The disc sits between a wrist reducer and whatever gripper the customer fits, and turns with both. Its lower face must be an ISO 9409-1-125-6-M10 flange: 160 mm rim, 80 mm recess, six M10 threads on 125 mm and a 10 mm dowel hole. Above it, the reducer's output is 108 mm across and stands 6 mm out of its fixed case, which is wider than the disc. It has six M10 threads on a 60 mm circle, a 10 mm diamond locating pin 44 mm off centre, midway between two threads, that stands 12 mm proud and only sets the angle, and a central oil plug with a 21 mm head, 3 mm high, which must stay reachable. For setting the zero position, an 8 mm gauge pin enters radially 6 mm below the reducer's face, a quarter turn from the locating pin, counter-clockwise seen from above. It carries 110 kg and 400 N m; 800 are made a year.

Both interfaces are round and must run true to each other, so the disc is turned from a sawn C45 blank, then drilled, tapped and reamed. Blackening protects it without adding thickness to the fits.

It is 37.5 mm thick between its working faces. A rim 4 mm high locates it round the 108 mm output. The six reducer screws go in from below, with heads sunk under the floor of the 80 mm recess so that a gripper's spigot can enter. That leaves 18 mm of steel beneath each head. With about 50 kN a screw and 0.08 friction they hold 6 × 50 × 0.08 × 0.03 = 0.72 kN m, 1.8 times the torque.

A 25 mm hole through the middle lets the oil plug pass. The tool threads are 20 mm deep and stay blind. The 8 mm zero hole is reamed into the rim, 31.5 mm above the tool face.

The part in build123d (millimetres):

```python
"""Turning disc. The tool face is at z = 0 and looks down; the reducer's face bears at z = 37.5."""

import math
from collections import namedtuple
from build123d import *

Holes = namedtuple("Holes", "name kind face d depth spots pitch", defaults=[None])
COARSE = {3: 0.5, 4: 0.7, 5: 0.8, 6: 1, 8: 1.25, 10: 1.5, 12: 1.75, 16: 2, 24: 3}
WAYS = {"+X": (1, 0, 0), "-X": (-1, 0, 0), "+Y": (0, 1, 0), "-Y": (0, -1, 0), "+Z": (0, 0, 1), "-Z": (0, 0, -1)}


def polar(radius, angle):
    return radius * math.cos(math.radians(angle)), radius * math.sin(math.radians(angle))


def circle_of(count, radius, start=0.0):
    return [polar(radius, start + 360 * k / count) for k in range(count)]


WRIST_DOWN = 251.5
LEAD_IN = 0.8
DRILL_POINT, TAP_RUN_OUT = 140, 3  # degrees; pitches drilled beyond a thread
SUNK_HEAD = {10: 22.4, 12: 26.9}  # ISO 10642
DOWEL = (10, 24)
ZERO_PIN = 8  # diameter of the gauge pin that sets the zero position
Reducer = namedtuple("Reducer", "pins pin_circle pin_d throw module sun spur shift carrier_d bore journal_d post levels start body_d flange_d flange spigot_d top screws screw_circle screw_d output_d dowel")
WRIST_GEAR = Reducer(40, 60, 4, 1, 1, 25, 35, 0, 108, 16, 14, [(42, -9, 6), (42, 9, 6), (26, 0, 5)], (26, 10, 62, 65, 73), 6, 180, 180, (30, 64), 130, 74, 12, 80, 8, 10, (-44, 0))
WRIST_ZERO = -6
DISC_SCREWS = circle_of(6, 30, 30)
WRIST_CARRIER = -214
DISC_D, DISC_RIM, TOOL_RECESS = 160, 4, (80, 8)
DISC_THICK = WRIST_CARRIER + WRIST_DOWN
TOOL_SCREWS, TOOL_DOWEL = circle_of(6, 62.5, 30), (62.5, 0)
DISC = [(TOOL_RECESS[0] / 2 + 1, 0), (DISC_D / 2 - 1, 0), (DISC_D / 2, 1), (DISC_D / 2, DISC_THICK + DISC_RIM - 1), (DISC_D / 2 - 1, DISC_THICK + DISC_RIM),
        (WRIST_GEAR.carrier_d / 2 + 1, DISC_THICK + DISC_RIM), (WRIST_GEAR.carrier_d / 2, DISC_THICK + DISC_RIM - 1), (WRIST_GEAR.carrier_d / 2, DISC_THICK),
        (12.5, DISC_THICK), (12.5, TOOL_RECESS[1]), (TOOL_RECESS[0] / 2, TOOL_RECESS[1]), (TOOL_RECESS[0] / 2, 1)]
DISC_SPOT = 19.5
DISC_HOLES = [
    Holes("screw seats", "spot", "-Z", 17, DISC_SPOT - TOOL_RECESS[1], [(x, y, TOOL_RECESS[1]) for x, y in DISC_SCREWS]),
    Holes("reducer screws", "drill", "-Z", 10.5, DISC_THICK - DISC_SPOT + 1, [(x, y, DISC_SPOT) for x, y in DISC_SCREWS]),
    Holes("tool screws", "tap", "-Z", 10, 20, [(x, y, 0) for x, y in TOOL_SCREWS]),
    Holes("tool dowel", "ream", "-Z", 10, 12, [(*TOOL_DOWEL, 0)]),
    Holes("reducer dowel", "ream", "+Z", DOWEL[0], DOWEL[1] / 2, [(*WRIST_GEAR.dowel, DISC_THICK)]),
    Holes("zero hole", "ream", "-Y", ZERO_PIN, 8, [(0, -DISC_D / 2, DISC_THICK + WRIST_ZERO)]),
]


def turned(profile):
    return Solid.revolve(Face(Wire.make_polygon([(r, 0, z) for r, z in profile])), 360, Axis.Z)


def drill_size(holes):
    """Diameter and depth of the drill that goes first."""
    if holes.kind == "tap":
        pitch = holes.pitch or COARSE[holes.d]
        return round((holes.d - pitch) * 10 + 0.01) / 10, holes.depth + TAP_RUN_OUT * pitch
    return (holes.d - 0.2, holes.depth + 0.6) if holes.kind == "ream" else (holes.d, holes.depth)


def machine(groups):
    """Cuts these holes in the part that is being built."""
    tools = []
    for holes in groups:
        r = holes.d / 2
        if holes.kind == "bore":
            profile = [(r + LEAD_IN, 0), (r, -LEAD_IN), (r, -holes.depth), (0, -holes.depth)]
        elif holes.kind == "spot":
            profile = [(r, 0), (r, -holes.depth), (0, -holes.depth)]
        elif holes.kind == "sunk":
            head = SUNK_HEAD[holes.d - 1] / 2
            profile = [(head, 0), (r, r - head), (r, -holes.depth), (0, -holes.depth)]
        else:
            d, depth = drill_size(holes)
            pilot = [(d / 2, -holes.depth), (d / 2, -depth)] if d < holes.d else []
            profile = [(r, 0), (r, -holes.depth), *pilot, (0, -depth - d / 2 / math.tan(math.radians(DRILL_POINT / 2)))]
        tool = turned([(0, 0), *profile])
        tools += [Plane(spot, z_dir=WAYS[holes.face]).location * tool for spot in holes.spots]
    add(tools, mode=Mode.SUBTRACT, clean=False)


profile = DISC
holes = DISC_HOLES

with BuildPart() as piece:
    with BuildSketch(Plane.XZ):
        with BuildLine():
            Polyline(*profile, close=True)
        make_face()
    revolve(axis=Axis.Z)
    machine(holes)

result = piece.part
```
